Background: this is the last reduction before the neck of a robot cat, which a motor turns through a gear train. z is measured up from the underside of the neck gear.

Requirements:
- Turn freely on a fixed 2 mm steel pin, between boss faces at z -1.15 and z 9.45.
- Drive the neck gear: 54 teeth, module 0.8, 20°, profile shift -0.3, 4.4 mm thick, 26.4 mm away. This gear rises 1.2 mm when its clutch slips, and must stay in mesh.
- Take its drive from a 12-tooth pinion: module 0.5, 20°, shift +0.3, 13 mm away, with teeth from z 2.5 to 9.8.
- Clear a spring 25.4 mm across on the neck's axis.
- Carry 0.3 N m at the neck, both ways.
- Run quietly on light grease indoors.
- 30,000 a year.

The centre distances settle the teeth: 40 at module 0.5 for the wheel, and 12 at module 0.8 for the pinion. Both are moulded as one piece in acetal, which runs well on steel with little grease.

The neck's 0.3 N m puts 0.3 / 0.0216 = 14 N on a pinion tooth. Over the neck gear's 4.4 mm that is about 14 / (4.4 x 0.8 x 0.3) = 13 MPa at the root, which is modest for acetal.

The pinion is 7.3 mm long. It reaches from below the neck gear to above its raised position, so the mesh holds while the clutch slips. The 3 mm wheel sits above that, 0.7 mm clear of the raised gear, and its rim passes the spring by more than 3 mm.

A shift of +0.3 strengthens the 12 small teeth, and -0.3 on the wheel suits its mate. The bore is 2.15 mm, with a lead-in at each end. Overall length is 10.3 mm, which leaves 0.15 mm of play at each boss.

CAD program (build123d, mm):

```python
"""Neck pinion, drawn upside down: z = 0 here is the wheel's top face, which lies 9.3 above the neck gear's underside, and z runs down from there."""

import math
from build123d import *

DRAFT = 1
PIN = 2
GEAR_PLAY = 0.15  # of a gear on its pin: with 0.1 on the centres, the next tooth still meets before the last lets go
LEAD_IN = 0.4  # chamfer at the mouth of a bore
MODULE, PRESSURE, BACKLASH, SHIFT = 0.5, 20, 0.12, 0.3
PINION = 12
SPUR = 40
NECK_MODULE = 0.8
FACE, PINION_L = 3, 7.3


def polar(r, degrees, at=(0, 0)):
    return at[0] + r * math.cos(math.radians(degrees)), at[1] + r * math.sin(math.radians(degrees))


CUT = Mode.SUBTRACT


def rod(d, z0, z1, at=(0, 0)):
    return Solid.make_cylinder(d / 2, abs(z1 - z0), Plane((*at, min(z0, z1))))


def mouth(d, z, into, at=(0, 0), size=LEAD_IN):
    """The lead-in chamfer of a bore that opens at z and runs up (into = 1) or down (-1) from there."""
    return Solid.make_cone(d / 2 + size, d / 2 - 0.1, size + 0.1, Plane((*at, z), z_dir=(0, 0, into)))


def eased_bore(d, z0, z1, at=(0, 0)):
    """A bore from z0 up to z1 with a lead-in at each end."""
    return [rod(d, z0, z1, at), mouth(d, z0, 1, at), mouth(d, z1, -1, at)]


def slab(outline, root, tip, draft=DRAFT):
    """A drafted extrusion of a face in the plane z = 0, which has its full size at the root."""
    face = outline if outline.normal_at().Z > 0 else -outline
    solid = Solid.extrude_taper(face, (0, 0, abs(tip - root)), draft) if draft else Solid.extrude(face, (0, 0, abs(tip - root)))
    return Pos(0, 0, root) * (solid if tip > root else solid.mirror(Plane.XY))


def teeth(count, shift, z0, z1, module=MODULE):
    """Involute teeth; one points along +x."""
    pitch, angle = module * count / 2, math.radians(PRESSURE)
    base, root, tip = pitch * math.cos(angle), pitch - module * (1.25 - shift), pitch + module * (1 + shift)
    involute = lambda a: math.tan(a) - a
    half = lambda r: math.degrees((math.pi / 2 + 2 * shift * math.tan(angle) - BACKLASH / 2 / module) / count + involute(angle) - involute(math.acos(min(base / r, 1))))
    radii, edges = (root, (max(root, base) + tip) / 2, tip), []
    for k in range(count):
        rise, fall, ahead = ([polar(r, 360 * n / count + side * half(r)) for r in radii] for n, side in ((k, -1), (k, 1), (k + 1, -1)))
        edges += [Edge.make_three_point_arc(*rise), Edge.make_line(rise[2], fall[2]), Edge.make_three_point_arc(*fall[::-1]), Edge.make_line(fall[0], ahead[0])]
    return slab(Face(Wire(edges)), z0, z1, 0)


pinion_module = NECK_MODULE

with BuildPart() as gear:
    add([teeth(SPUR, -SHIFT, 0, FACE), teeth(PINION, SHIFT, FACE, FACE + PINION_L, pinion_module)])
    add(eased_bore(PIN + GEAR_PLAY, 0, FACE + PINION_L), mode=CUT)

result = gear.part
```
